A drone's flight controller, 42 mm square and 35 g on four soft dampers, needs a light carrier above a live power board, so a loose lead must not find metal there. From the centre, x forward, the dampers button into 4 mm holes on a 30.5 mm square in a 1.5 mm panel, and the carrier is clamped between M3 posts on 110 x 76 mm. Motor leads run along both sides at y = ±50 and must be tied to it near x = ±64 with 2.5 mm cable ties, other cables have to pass up and down past it, and it goes in through a 152 x 89 mm opening; twenty are needed a year.

The carrier must insulate and stay flat, so it is phenolic laminate. The dampers fit a 1.5 mm panel, which sets the thickness. Drilling and routing from sheet needs no tool of its own at twenty a year.

The outline is 136 x 86 mm and passes the opening with 8 mm at each end and 1.5 mm a side. Only the ends need the full width, for the posts. Between them the tray narrows to 60 mm over a length of 96 mm, so cables pass beside this waist. Notches 8 mm deep and 56 mm wide let others pass at the ends.

That leaves four ears. Each has a 3.4 mm hole for its post's stud and another, on 128 x 78 mm, for a cable tie round the motor leads. Three windows lighten the middle, and at least 6 mm of laminate stays between them and the damper holes. Corners are rounded to 3 mm, which a router can cut and which do not start cracks.

CAD program (FreeCAD, mm):

```python
"""Avionics tray. Cables pass up and down beside its waist and through its notches."""

import FreeCAD as App
import Part
from FreeCAD import Vector

CORNERS = [(1, -1), (-1, -1), (-1, 1), (1, 1)]  # signs of x and y at a rectangle's corners
M3_HOLE = 3.4
STACK_GRID = 30.5  # standard face: 30.5 mm square pattern for M3
POSTS = (110, 76)
TRAY, TRAY_WAIST, TRAY_NOTCH, TRAY_T, TRAY_R = (136, 86), (96, 60), (8, 56), 1.5, 3
TIES = (128, 78)
DAMPER_HOLE = 4


def grid(spacing, x=0):
    """The four corners of a rectangle about (x, 0)."""
    return [(x + sx * spacing[0] / 2, sy * spacing[1] / 2) for sx, sy in CORNERS]


def plate(width, depth, x=0, y=0):
    """A plate of the tray's thickness, centred on (x, y)."""
    return Part.makeBox(width, depth, TRAY_T, Vector(x - width / 2, y - depth / 2, 0))


cutouts = [plate(20, 20)]
for side in (1, -1):
    cutouts.append(plate(TRAY_WAIST[0], TRAY[1], y=side * (TRAY_WAIST[1] + TRAY[1]) / 2))
    cutouts.append(plate(*TRAY_NOTCH, x=side * (TRAY[0] - TRAY_NOTCH[0]) / 2))
    cutouts.append(plate(20, 36, x=side * 72 / 2))
tray = plate(*TRAY).cut(cutouts)
tray = tray.makeFillet(TRAY_R, [e for e in tray.Edges if e.BoundBox.ZLength > TRAY_T / 2])

holes = [Part.makeCylinder(M3_HOLE / 2, TRAY_T, Vector(x, y, 0)) for x, y in grid(POSTS) + grid(TIES)]
holes += [Part.makeCylinder(DAMPER_HOLE / 2, TRAY_T, Vector(x, y, 0)) for x, y in grid((STACK_GRID, STACK_GRID))]

result = tray.cut(holes)
Part.show(result)
```
